Half a turn of this crank must raise a cam roller by 40 mm, to lift a vehicle's drive unit. Take the crank's axis as datum, z = 0 at the front face, z towards the motor. The load's rim passes 1 mm in front of z = 0. The roller is 19 mm across, on an M8 stud, and takes 630 N at z = −6.5. The crank is carried by a bearing of 25 mm bore, from z = 11 to 31.6, whose inner ring has an outside diameter of 38 mm. The gearmotor's 12 mm shaft with a 4 mm key comes from behind; its pilot ends at z = 35.5. Peak torque is 37 N m. Two inductive sensors, 34 mm either side of the axis with faces at z = 11, must tell top from bottom. A deck lies 37 mm below the axis. Dry and dusty; 200 a year.

A 40 mm rise in half a turn means a throw of 20 mm. Arm and hub are one piece of C45, turned and then milled to outline, so no joint lies between them.

The arm is 10 mm thick, with an M8 thread for the stud. Behind it a 30 mm shoulder, 1 mm high, meets only the bearing's inner ring. The hub is 25.012 mm, a press fit, and ends at z = 34, 1.5 mm short of the motor's pilot.

The key runs the hub's length. At 37 N m it carries 37 / 0.006 = 6,170 N over 33 × 1.8 mm, or 104 MPa. Between the keyway's corners and the hub's surface about 4.5 mm of steel remain. An M5 set screw stops the shaft from creeping.

A flag, 14 mm wide, stands at right angles to the throw and reaches 35.5 mm. It stands before one sensor with the roller at the top and before the other at the bottom, 1 mm from their faces, and clears the deck by 1.2 mm.

The model, in build123d:

```python
"""Lift crank. Its hub runs in a bearing of its own, so that the gearmotor gives only torque."""

from build123d import *

CRANK_THROW = 20
CRANK_T = 10
CRANK_HUB_D = 30
CRANK_BOSS_D = 18
FLAG_R, FLAG_WIDTH = 36, 14
CRANK_SHAFT_D, CRANK_KEY = 12, 4  # DIN 6885
PROX_GAP = 1
LIFT_BORE = 25
LIFT_FACE = CRANK_T + PROX_GAP
LIFT_HUB_END = 34
BASE = (Align.CENTER, Align.CENTER, Align.MIN)
CENTRE = [(0, 0)]


def boss(d, z0, z1, spots=CENTRE, on=Plane.XY, mode=Mode.ADD):
    """Cylinders on the piece being built, from z0 to z1 along the plane's normal."""
    with Locations(*[on.location * Pos(x, y, z0) for x, y in spots]):
        Cylinder(d / 2, z1 - z0, align=BASE, mode=mode)


def bore(d, z0, z1, spots=CENTRE, on=Plane.XY):
    boss(d, z0, z1, spots, on, Mode.SUBTRACT)


def block(width, depth, z0, z1, spots=CENTRE, on=Plane.XY, radius=0, mode=Mode.ADD):
    """Rectangular pads on the piece being built, with rounded upright edges if a radius is given."""
    with BuildSketch(on.offset(z0)) as outline:
        with Locations(*spots):
            RectangleRounded(width, depth, radius) if radius else Rectangle(width, depth)
    extrude(outline.sketch, z1 - z0, dir=on.z_dir, mode=mode)


def pocket(width, depth, z0, z1, spots=CENTRE, on=Plane.XY, radius=0):
    block(width, depth, z0, z1, spots, on, radius, Mode.SUBTRACT)


def section(points, on=Plane.XZ):
    """A closed outline; on the XZ plane, the (radius, z) half section of a round piece."""
    with BuildSketch(on) as outline:
        with BuildLine():
            Polyline(*points, close=True)
        make_face()
    return outline.sketch


CRANK_KEY_TO = CRANK_SHAFT_D / 2 + 1.8


def crank_holes(length):
    """The roller stands at +y, the sensors' flag at +x, the key at -y and the set screw at -x."""
    bore(CRANK_SHAFT_D, 0, length)
    pocket(CRANK_KEY, CRANK_KEY_TO, 0, length, [(0, -CRANK_KEY_TO / 2)])
    bore(8, 0, CRANK_T, [(0, CRANK_THROW)])
    bore(5, -CRANK_HUB_D, 0, [(0, CRANK_T / 2)], Plane.YZ)


LIFT_HUB_R = (LIFT_BORE + 0.012) / 2  # m5
LIFT_HUB = [(CRANK_HUB_D / 2, CRANK_T), (CRANK_HUB_D / 2, LIFT_FACE), (LIFT_HUB_R, LIFT_FACE), (LIFT_HUB_R, LIFT_HUB_END - 1), (LIFT_HUB_R - 1, LIFT_HUB_END)]


def lift_crank_plan():
    hub, flag, arm, top = CRANK_HUB_D / 2 + 1, FLAG_WIDTH / 2, CRANK_BOSS_D / 2, CRANK_THROW + CRANK_BOSS_D / 2
    with BuildSketch() as plan:
        Polygon((-hub, -hub), (hub, -hub), (FLAG_R - 0.5, -flag), (FLAG_R - 0.5, flag), (arm, top), (-arm, top), (-hub, hub), align=None)
        fillet(plan.vertices(), 6)
    return plan.sketch


with BuildPart() as crank:
    extrude(lift_crank_plan(), CRANK_T, dir=(0, 0, 1))
    revolve(section([(0, CRANK_T), *LIFT_HUB, (0, LIFT_HUB_END)]), Axis.Z)
    crank_holes(LIFT_HUB_END)

result = crank.part
```
